We need the floor that carries the hydraulic pack and vacuum gear in a site machine's chassis. It closes an opening 470 mm wide and 272 mm long between two side rails and two cross members, all steel, and is welded in.

Measure from the machine's midline and the rear member's face, right and forward positive:

- Hydraulic pack, 27 kg with oil: two M10 threads in its foot at (0, 29) and (0, 111), bolted from below.
- Vacuum pump, 2 kg: four M6 screws at x = -165 and -75, y = 154 and 242.
- Valve block, 2 kg: two M6 screws at (80, 212) and (200, 212).

The pump and valve block are screwed down from above. The machine jolts over site ground and gets wet. Quantity: 150 a year.

The units weigh little over 30 kg and all four edges are welded, so strength does not set the thickness. The threads do. I use 6 mm S355 plate, which gives an M6 screw six full turns. The pump and valve block then screw straight into the plate from above, with no nuts to hold underneath.

The pack brings its own threads, so its two holes are plain 11 mm clearance for M10 bolts from below.

The outline is a plain 468 x 270 mm rectangle. At the opening's full 470 x 272 mm it would have no play for cutting tolerance and weld shrinkage, and might not go in; the welds bridge the 1 mm left on each side. Laser cutting makes outline and holes in one setting; the six small holes are tapped afterwards. There are no folds, because the rails and members already stiffen every edge. The plate is coated with the chassis against the wet. But welded in all round it makes a tray, and screws fill all the holes for the units: without a drain, water would stand round the pack, the pump and the valve block. So it has four 12 mm drain holes, one at each corner, 20 mm in from both edges, cut with the rest.

The model, in build123d:

```python
"""Floor. The rear member's face lies at y = -548, and z runs up from the plate's underside."""

from math import acos, atan2, cos, degrees, dist, radians, sin
from build123d import *

CLEAR = {3: 3.4, 4: 4.5, 5: 5.5, 6: 6.6, 8: 9, 10: 11, 12: 13.5, 16: 17.5}
RAIL_X = 235
MEMBER_Y = (-548, -270)
FRONT_MEMBER_T = 6
FLOOR_T = 6
FLOOR_PLAY = 1  # on each side, for cutting tolerance and weld shrinkage
DRAIN_D, DRAIN_IN = 12, 20  # one at each corner, so far in from both edges
PACK_AT, PACK_SCREWS, PUMP_AT, PUMP_SCREWS = (0, -478), [(0, -41), (0, 41)], (-120, -350), [(u, v) for u in (-45, 45) for v in (-44, 44)]
MANIFOLD_AT, MANIFOLD_SCREWS = (140, -336), [(-60, 0), (60, 0)]


def polar(r, angle, centre=(0, 0)):
    return centre[0] + r * cos(radians(angle)), centre[1] + r * sin(radians(angle))


def wrap(*discs):
    """The outline of a band laid anticlockwise round discs (x, y, r); a negative r is a hollow, 0 a corner."""
    pairs = list(zip(discs, discs[1:] + discs[:1]))
    normals = [degrees(atan2(b[1] - a[1], b[0] - a[0]) - acos((a[2] - b[2]) / dist(a[:2], b[:2]))) for a, b in pairs]
    with BuildSketch() as sketch:
        with BuildLine():
            for (a, b), before, after in zip(pairs, normals[-1:] + normals, normals):
                if a[2]:
                    sweep = (after - before) % 360 if a[2] > 0 else -((before - after) % 360)
                    ThreePointArc(*(polar(a[2], before + sweep * f, a) for f in (0, 0.5, 1)))
                Line(polar(a[2], after, a), polar(b[2], after, b))
        make_face()
    return sketch.sketch


def outline(*corners):
    """The outline through corners (x, y), or (x, y, r) where it is rounded."""
    if sum(a[0] * b[1] - a[1] * b[0] for a, b in zip(corners, corners[1:] + corners[:1])) < 0:
        corners = corners[::-1]
    discs = []
    for before, corner, after in zip(corners[-1:] + corners, corners, corners[1:] + corners[:1]):
        here, r = Vector(corner[:2]), corner[2] if len(corner) > 2 else 0
        u, v = (Vector(before[:2]) - here).normalized(), (Vector(after[:2]) - here).normalized()
        centre = here + (u + v) * (r / u.cross(v).length) if r else here
        discs.append((centre.X, centre.Y, r if v.cross(u).Z > 0 else -r))
    return wrap(*discs)


def mirrored(*corners):
    """Corners of a right half, and those of the left half after them."""
    return (*corners, *((-c[0], *c[1:]) for c in corners[::-1]))


def drill(points, d, plane=Plane.XY, depth=None):
    with Locations(*(Location(plane) * Pos(*p) for p in points)):
        Hole(d / 2, depth)


with BuildPart() as part:
    x, rear, front = RAIL_X - FLOOR_PLAY, MEMBER_Y[0] + FLOOR_PLAY, MEMBER_Y[1] - FRONT_MEMBER_T - FLOOR_PLAY
    extrude(outline(*mirrored((x, rear), (x, front))), FLOOR_T)
    drill([(s * (x - DRAIN_IN), y) for s in (1, -1) for y in (rear + DRAIN_IN, front - DRAIN_IN)], DRAIN_D)
    drill([(PACK_AT[0] + u, PACK_AT[1] + v) for u, v in PACK_SCREWS], CLEAR[10])
    drill([(PUMP_AT[0] + u, PUMP_AT[1] + v) for u, v in PUMP_SCREWS], 6)
    drill([(MANIFOLD_AT[0] + u, MANIFOLD_AT[1] + v) for u, v in MANIFOLD_SCREWS], 6)

result = part.part
```
